The waist of our robot ends its travel on thin steel cups that fold up in a crash. In daily use, someone teaching the robot will nudge it into the stop at low speed, and that should neither clank nor mark the metal. Your piece goes on the open end of the cup and takes those nudges.

The cup is a tube of 12 mm bore with a flat rim of Ø15. It is 32 mm long, and its wall must stay free to fold. The face that it meets is a flat, milled end of a groove in cast iron. A pin passes overhead, 9.5 mm from the cup's centre line.

At worst the drive leans on the stop with its peak of 281 N m at a radius of 92 mm, or 3.1 kN. Each millimetre in front of the rim costs 0.6° of travel; please use no more than 2 mm. There is some grease about. The piece must stay in place without tools or glue. Two per robot, 3,000 a year.

Full drive torque presses with 3,100 N. Only the rim backs the head, a ring from Ø12 to Ø15 with 64 mm², so a head of urethane alone would bear 49 MPa there. A steel disc in the head spreads the push over the whole face, at 17.5 MPa. That is still too much for a soft rubber, so I take polyurethane of 95 Shore A, which also stands grease. It is transfer moulded onto both sides of the disc, which is blasted and primed for the bond; the disc parts the cavity, so each side has its own gate.

The shape is a mushroom. The head is 2 mm thick and Ø15, the same as the rim, so the rim backs it all round and the pin overhead passes 2 mm clear. It costs 1.2° of travel.

Without the disc, the head would take slow nudges but not the drive's full push: its middle would sink into the bore, and the ring over the rim would be squeezed by about half, where this urethane stands about a quarter again and again. The disc is of hardened spring steel, Ø15 and 1 mm thick, bonded in on the rim's side to bridge the bore, with 1 mm of urethane in front and the stem bonded on behind. This urethane has a modulus of about 44 MPa, and so thin a layer, bonded to steel, is some four times as stiff. The push therefore squeezes it by 17.5 / (4 × 44), or about a tenth. The disc bends at about 800 MPa if the push is even; I ask for steel of 1,500 MPa, since the push may gather toward the middle. The model below draws urethane and disc as one body.

The stem is Ø12.8 in a 12 mm bore. This 0.8 mm of squeeze holds it by friction, and a 0.5 mm chamfer starts it by hand. It is only 3 mm long, so nearly all of the cup's wall stays empty behind it and can fold. In a crash the bumper is not meant to absorb anything; it is replaced along with the cup.

CAD program (CadQuery, mm):

```python
"""Waist bumper."""

import cadquery as cq

LEAD_IN = 0.5
CUPS = {
    "J1": {"name": "Waist", "bore": 12, "rim": 15},
    "J2": {"name": "Shoulder", "bore": 14, "rim": 25},
    "J3": {"name": "Elbow", "bore": 10, "rim": 15},
}
FACE_THICK, DISC_THICK = 1, 1  # urethane in front; behind it, on the rim, a bonded disc of hardened spring steel as wide as the head, drawn as one body with it
BUMPER_THICK, BUMPER_SPIGOT, BUMPER_SQUEEZE = FACE_THICK + DISC_THICK, 3, 0.8

joint = "J1"

rim, plug, top = CUPS[joint]["rim"] / 2, (CUPS[joint]["bore"] + BUMPER_SQUEEZE) / 2, BUMPER_THICK + BUMPER_SPIGOT

piece = (
    cq.Workplane("XY")
    .circle(rim)
    .extrude(BUMPER_THICK)
    .union(cq.Workplane("XY").circle(plug).extrude(top))
    .faces(">Z")
    .edges()
    .chamfer(LEAD_IN)
)

result = piece
```
